In a pair of locking pliers, a link carries 7.2 kN of thrust from the moving handle to an adjusting screw. Take its handle pivot as (0, 0), in mm, z toward the jaw tips: a 5.8 mm rivet shank between walls 5.4 mm apart. The screw's 6 mm ball end is at (36.5, -69), its axis along z, and the link must be free to lift off it. The ball sits in a barrel with a 5.6 mm front slot; the foot must not slip out through the slot when it lifts. Side thrust goes to the barrel's flat inner back at x = 45.5, not to the screw. When locked, the link rests on a release lever at x = -4.15, somewhere between z = -59 and -27; the lever then rolls along it to push it off. When open, it must stop after 45° against the handle's floor, which lies 13.2 mm from the pivot on the -x side, leans 20.7° from z with its lower end toward +x, and curves into both walls at 2.5 mm radius. 200,000 a year, oiled, in grit.

Everything this link touches lies in one plane, so a flat profile can hold all the contacts. I blank it from 5 mm 16MnCr5 plate, which leaves 0.4 mm of play between the handle's walls.

The arm is about 12 mm wide at its narrowest, with its middle 2.4 mm off the line of thrust: 7,200/60 + 7,200 × 2.4/120 = 264 MPa.

- The foot has an open spherical seat for the ball. Its heel, of 8.95 mm radius, rolls on the barrel's back and takes the side thrust.
- A 5 mm peg, half-sheared 2.2 mm out of one face, makes the foot 7.2 mm thick there, too much for the 5.6 mm slot.
- A curved lobe is the closing stop, and the lever rolls up it.
- A nose beyond the pivot is the opening stop.

The pivot hole is reamed to 6 mm and the seat milled. A 0.5 mm case at 52 HRC resists wear at the seat, heel and lobe.

CAD program (FreeCAD, mm):

```python
"""Toggle link."""

import math

import FreeCAD as App
import Part
from FreeCAD import Vector

C = Vector(-31.5, 0, -26.5)  # toggle pivot, the origin of this part; C, R and T are measured from the pliers' jaw pivot
R = Vector(-30, 0, -85.5)  # release pivot
T = Vector(5, 0, -95.5)  # centre of the screw's ball end
TOGGLE_D = 6
SHEET, STRIP, LINK_T = 2, 1.5, 5
BARREL_H = 22
ARM_X = -7.15
SEAT, HEEL_R = T - C, BARREL_H / 2 - SHEET - 0.05
NOSE = [(-7.5, -2, 8), (-7.7, 16.5, 2.5), (3.5, 7.5, 8)]  # the opening stop
NOTCH = [(18.5, -17.5, 3), (14.5, -23.5, 6), (18, -30, 6), (25.5, -31.5, 3)]
FOOT = [(10, 0.4, HEEL_R), (7.3, -5.5, 1), (0.7, 2.7, 2.2), (-6, 0, 1.2)]  # about T; the heel bears on the flat of the channel's back
BELLY = [(25.5, -56, 20), (16, -41.5, 12), (7, -39, 5)]
LOBE_X = R.x + ARM_X + STRIP - C.x
LOBE = [(LOBE_X, -46.5, 2.5), (LOBE_X, -34.5, 90), (-1, -17.5, 15)]  # the closing stop; the lever's arm rolls up it, strong at first, then fast
LINK = [*NOSE, *NOTCH, *((SEAT.x + x, SEAT.z + z, r) for x, z, r in FOOT), *BELLY, *LOBE]
PEG, PEG_D, PEG_H = SEAT + Vector(-1.8, 0, 8.2), 5, 2.2  # half-sheared, it keeps the foot behind the barrel's lips
POINT_D = 6
Y = Vector(0, 1, 0)


def crossing(centre1, r1, centre2, r2, near):
    """The point where two circles cross, the one closest to the points in near."""
    across = centre2 - centre1
    distance = across.Length
    along = across / distance
    a = (r1**2 - r2**2 + distance**2) / (2 * distance)
    h = math.sqrt(r1**2 - a**2)
    side = Vector(-along.z, 0, along.x) * h
    foot = centre1 + along * a
    return min((foot + side, foot - side), key=lambda p: sum((p - q).Length for q in near))


def outline(y, corners):
    """The face, at the given y, of a closed polyline with its corners (x, z, radius) rounded.

    Where two roundings overlap on a short side, they meet at their crossing.
    """
    points = [Vector(x, y, z) for x, z, _ in corners]
    radii = [r for _, _, r in corners]
    starts, centres, ends = [], [], []
    for i, (point, r) in enumerate(zip(points, radii)):
        back = (points[i - 1] - point).normalize()
        ahead = (points[(i + 1) % len(points)] - point).normalize()
        half = back.getAngle(ahead) / 2
        starts.append(point + back * (r / math.tan(half)))
        centres.append(point + (back + ahead).normalize() * (r / math.sin(half)))
        ends.append(point + ahead * (r / math.tan(half)))

    joined = set()
    for i in range(1, len(points)):
        if (starts[i] - ends[i - 1]).dot(points[i] - points[i - 1]) < 0:
            meet = crossing(centres[i - 1], radii[i - 1], centres[i], radii[i], (ends[i - 1], starts[i]))
            ends[i - 1] = starts[i] = meet
            joined.add(i)

    edges = []
    for i, (start, centre, end, r) in enumerate(zip(starts, centres, ends, radii)):
        if i not in joined:
            edges.append(Part.LineSegment(ends[i - 1], start).toShape())
        middle = centre + ((start - centre) + (end - centre)).normalize() * r
        edges.append(Part.Arc(start, middle, end).toShape())
    return Part.Face(Part.Wire(edges))


def peg(face):
    """The peg's cylinder, standing towards +y from the given y."""
    return Part.makeCylinder(PEG_D / 2, PEG_H, Vector(PEG.x, face, PEG.z), Y)


link = outline(-LINK_T / 2, LINK).extrude(Y * LINK_T)
pivot = Part.makeCylinder(TOGGLE_D / 2, 2 * LINK_T, Vector(0, -LINK_T, 0), Y)
socket = Part.makeSphere(POINT_D / 2, SEAT)

result = link.cut(pivot).cut(socket).fuse(peg(LINK_T / 2)).cut(peg(-LINK_T / 2)).removeSplitter()
Part.show(result)
```
